- 12,000 a year, for the underside of a small servo: it houses the circuit board and the motor's lower end.
- Datum: centre of the underside, x toward the lead, z up, mm. Body 35 × 15, R1.2, joint face at z 7.6.
- Centre case: lips 1.2 deep, fitting a pocket x −0.1 to 16.7, 13.4 wide, lead-end corners cut 3.9.
- Motor at x −7.9: can Ø14.96 down to z 3.5, cap Ø14.2 to z 2.8, solder lugs to z 1.4. Its wires run to the board.
- Board: 16.4 × 13 × 0.8, underside at z 2.8, parts beneath it up to 1.8 high.
- Grommet at the lead end: notch 4.8 × 2.8 below the joint, neck 0.8 long; keeper 6.8 wide and 1.2 thick behind it, down to z 3.8.
- Four M1.6 screws on 31.6 × 11.6; heads 2.8 × 0.9 must not protrude.
- Dust must stay out.

The motor is practically as wide as the body, which decides the walls. A 15 mm bore breaks through both sides, so each side has a 3.6 mm window, ending at a sill 2.9 mm up. The motor's cap dips 0.1 mm below the sill, into a 14.4 mm well, and so blocks the straight way in. Alone, that would still let dust in: a slit 0.6 mm high stays between the sill and the can, and from it a gap 0.4 mm wide runs round the cap to the wire channel and the board. A higher sill would still need clearance under the can, and so sealant. I therefore have both slits, 3.6 × 0.6 mm, filled flush with polyurethane sealant paste once the case is shut; silicone is ruled out, as its vapour harms the motor's brushes. The sealant is cut before the case is opened, and renewed afterwards.

I mill the piece from 6061-T6, pockets first and underside second. Round the board, the floor and walls are 0.8 mm. A 0.6 mm ledge at z 2.8 carries the board's edge and leaves 2 mm beneath for its parts. A deeper 12 mm well takes the motor's lugs and wires, with a channel to the board. A further pocket lightens the motor end.

The grommet's notch is open at the joint, so the grommet is pushed in from above and trapped by the centre case. Corner reliefs 1.1 mm deep sink the screw heads by 0.2 mm.

The part in build123d (millimetres):

```python
"""Bottom case."""

import math
from typing import NamedTuple
from build123d import *

class Gear(NamedTuple):
    """Involute teeth, one of them on +X; the tips are turned down by topping x module."""
    module: float
    teeth: int
    shift: float
    topping: float = 0
    pressure_angle: float = 20

    @property
    def pitch_d(self):
        return self.module * self.teeth

    @property
    def tip_d(self):
        return self.module * (self.teeth + 2 + 2 * self.shift - 2 * self.topping)

    @property
    def root_d(self):
        return self.module * (self.teeth - 2.5 + 2 * self.shift)


CASE_L, CASE_W, CORNER_R = 35, 15, 1.2
BOTTOM_H = 7.6
BOTTOM_CHAMFER = 0.3
LEAD_IN = 0.3
OUTPUT_X = 7.4
WINDOW_W = 3.6
WINDOW_SILL = 2.9  # the slit from here up to the motor's can is filled with silicone-free sealant once the case is shut
SCREW_PITCH, RELIEF_W, RELIEF_DEPTH = (31.6, 11.6), 3.2, 1.1
SCREW_CLEAR_D = 1.8
MOTOR_PINION, WHEEL_1 = Gear(0.3, 8, 0.54, 0.11), Gear(0.3, 38, -0.75, -0.11)
PINION_2 = Gear(0.4, 10, 0.65, 0.12)
PINION_3, OUTPUT_WHEEL = PINION_2, Gear(0.4, 32, -0.72)  # the second and third pinions are one part
LONG_PIN_X = OUTPUT_X - (PINION_3.pitch_d + OUTPUT_WHEEL.pitch_d) / 2
MOTOR_X = LONG_PIN_X - (MOTOR_PINION.pitch_d + WHEEL_1.pitch_d) / 2
BAY_LEFT, BAY_RIGHT, BAY_W, BAY_CUT, BAY_R = -0.1, 16.7, 13.4, 3.9, 2.2
LIP_GAP = 6
EAR_ROOM_W = 5
FLOOR_T, LEDGE_Z, LEDGE_W, WELL_D = 0.8, 2.8, 0.6, 12
CAP_ROOM_D, CAP_ROOM_Z = 14.4, 2.5  # the motor's cap dips below the windows' sills
HOLLOW_L, HOLLOW_W, HOLLOW_R = 8.8, 8.8, 2.6  # lightens the motor end
MOTOR_BORE_D = 15
NOTCH_W, NOTCH_H = 4.8, 2.8
KEEPER_ROOM_W, KEEPER_ROOM_R, KEEPER_ROOM_Z = 8.2, 0.8, 3.6
UP = (Align.CENTER, Align.CENTER, Align.MIN)


def four(pitch):
    return [(i * pitch[0] / 2, j * pitch[1] / 2) for i, j in ((1, 1), (-1, 1), (-1, -1), (1, -1))]


CASE_SCREWS = four(SCREW_PITCH)


def level(sketch, z):
    return Plane.XY.offset(z) * sketch


def rounded_box(length, width, radius, x=0, y=0):
    with BuildSketch() as box:
        with Locations((x, y)):
            RectangleRounded(length, width, radius)
    return box.sketch


def case_outline():
    return rounded_box(CASE_L, CASE_W, CORNER_R)


def bay(inset=0):
    """The bottom case's pocket for the board, its outer corners cut off round the screws."""
    with BuildSketch() as room:
        with Locations(((BAY_LEFT + BAY_RIGHT) / 2, 0)):
            Rectangle(BAY_RIGHT - BAY_LEFT, BAY_W)
        chamfer(room.vertices().group_by(Axis.X)[-1], BAY_CUT)
        offset(amount=-BAY_R, kind=Kind.INTERSECTION)
        offset(amount=BAY_R - inset)
    return room.sketch


def hollow():
    return rounded_box(HOLLOW_L, HOLLOW_W, HOLLOW_R, MOTOR_X - HOLLOW_L / 2)


def end_pocket(width, radius):
    """A pocket that squares off the bay at the lead's end."""
    return rounded_box(EAR_ROOM_W, width, radius, BAY_RIGHT - EAR_ROOM_W / 2)


WINDOW_Y = math.sqrt(MOTOR_BORE_D ** 2 - WINDOW_W ** 2) / 2  # where a window's jamb meets the motor bore


def windows():
    """Both motor windows."""
    with BuildSketch() as both:
        with Locations([(MOTOR_X, side * (WINDOW_Y + WINDOW_W / 2)) for side in (1, -1)]):
            SlotCenterToCenter(WINDOW_W, WINDOW_W, rotation=90)
    return both.sketch


def edges_at(part, z):
    return part.edges().filter_by_position(Axis.Z, z - 0.001, z + 0.001)


def corner_reliefs():
    """Open corners that sink the heads of the case screws."""
    with BuildSketch() as reliefs:
        with Locations([(x + math.copysign(RELIEF_W, x), y + math.copysign(RELIEF_W, y)) for x, y in CASE_SCREWS]):
            RectangleRounded(3 * RELIEF_W, 3 * RELIEF_W, RELIEF_W / 2)
    return reliefs.sketch


with BuildPart() as bottom:
    extrude(case_outline(), BOTTOM_H)
    chamfer(edges_at(bottom, 0), BOTTOM_CHAMFER)
    # Pocket with a ledge for the board
    extrude(level(bay(), LEDGE_Z), BOTTOM_H, mode=Mode.SUBTRACT)
    chamfer(bottom.faces().sort_by(Axis.Z)[-1].inner_wires().edges(), LEAD_IN)
    extrude(level(bay(LEDGE_W), FLOOR_T), BOTTOM_H, mode=Mode.SUBTRACT)
    # Motor bore with its windows, wells for the motor's cap and lugs, and the way for its wires
    with Locations((MOTOR_X, 0, WINDOW_SILL)):
        Cylinder(MOTOR_BORE_D / 2, BOTTOM_H, align=UP, mode=Mode.SUBTRACT)
    with Locations((MOTOR_X, 0, CAP_ROOM_Z)):
        Cylinder(CAP_ROOM_D / 2, BOTTOM_H, align=UP, mode=Mode.SUBTRACT)
    extrude(level(windows(), WINDOW_SILL), BOTTOM_H, mode=Mode.SUBTRACT)
    extrude(level(hollow(), FLOOR_T), BOTTOM_H, mode=Mode.SUBTRACT)
    with Locations((MOTOR_X, 0, FLOOR_T)):
        Cylinder(WELL_D / 2, BOTTOM_H, align=UP, mode=Mode.SUBTRACT)
    with Locations((0, 0, FLOOR_T)):
        Box(-2 * MOTOR_X, LIP_GAP, BOTTOM_H, align=UP, mode=Mode.SUBTRACT)
    # Notch for the grommet, with its lead-in, and the pocket for its keeper
    extrude(level(end_pocket(KEEPER_ROOM_W, KEEPER_ROOM_R), KEEPER_ROOM_Z), BOTTOM_H, mode=Mode.SUBTRACT)
    with BuildSketch(Plane.YZ.offset(CASE_L / 2)):
        with Locations((0, BOTTOM_H)):
            Rectangle(NOTCH_W, NOTCH_H, align=(Align.CENTER, Align.MAX))
            Trapezoid(NOTCH_W + 2 * LEAD_IN, LEAD_IN, 45, rotation=180, align=(Align.CENTER, Align.MIN))
    extrude(amount=-NOTCH_W, mode=Mode.SUBTRACT)
    # Screw holes and their corner reliefs
    extrude(corner_reliefs(), RELIEF_DEPTH, mode=Mode.SUBTRACT)
    with Locations(CASE_SCREWS):
        Hole(SCREW_CLEAR_D / 2)

result = bottom.part
```
